When an air cylinder reaches the end of its stroke, this ring takes the last touch between piston and cap. It sits on the piston's flat face, round a boss 22 in diameter and 2 high with a 21 groove, 1 wide, at its root. The face is free out to 38 mm.

At the stop the cap's face is 1.5 beyond the boss and supports at least a ring from 22 to 27.8. Full pressure then leans on it with 1,257 N. Supply air arriving in the middle must still reach the whole piston face to start the return. Grease and -20 to +80 °C; 40,000 a year, fitted by hand.

TPU is springy, stands grease and can be injection moulded at 40,000 a year. The ring is 30 x 22 and 3.5 thick, so it stands 1.5 proud of the boss and sets the stopping point. A 21 bead inside its back edge stretches about 5% to pass the boss and snaps into the groove, so it needs no glue.

Six notches, 3 wide and as deep as the proud part, run right across the ring. Without them it would seal against the cap, and the supply air would start on the middle of the piston only.

After the notches at least 175 mm² rests on the cap, so 1,257 N gives about 7 MPa at most. How far the ring settles under that has to be tested, since it shifts the end position.

The model, in OpenSCAD:

```openscad
// Bumper. It sits on the piston's face, where its bead snaps into a groove; the notches let air past while it rests on the cap.

$fn = 96;

bumper_d = 30;
bumper_bore = 22;
bumper_l = 3.5;
bumper_proud = 1.5;
bumper_bead_d = 21;
bumper_bead_l = 1;
notches = 6;
notch_w = 3;
eps = 0.01;

// Half the section of a ring or groove.
module band(inner, outer, z, length) {
    translate([inner / 2, z])
        square([(outer - inner) / 2, length]);
}

module bumper() {
    difference() {
        rotate_extrude() {
            band(bumper_bore, bumper_d, 0, bumper_l);
            band(bumper_bead_d, bumper_d, 0, bumper_bead_l);
        }
        for (i = [0 : notches - 1])
            rotate([0, 0, i * 360 / notches])
                translate([bumper_d / 4, -notch_w / 2, bumper_l - bumper_proud])
                    cube([bumper_d / 2, notch_w, bumper_proud + eps]);
    }
}

bumper();
```
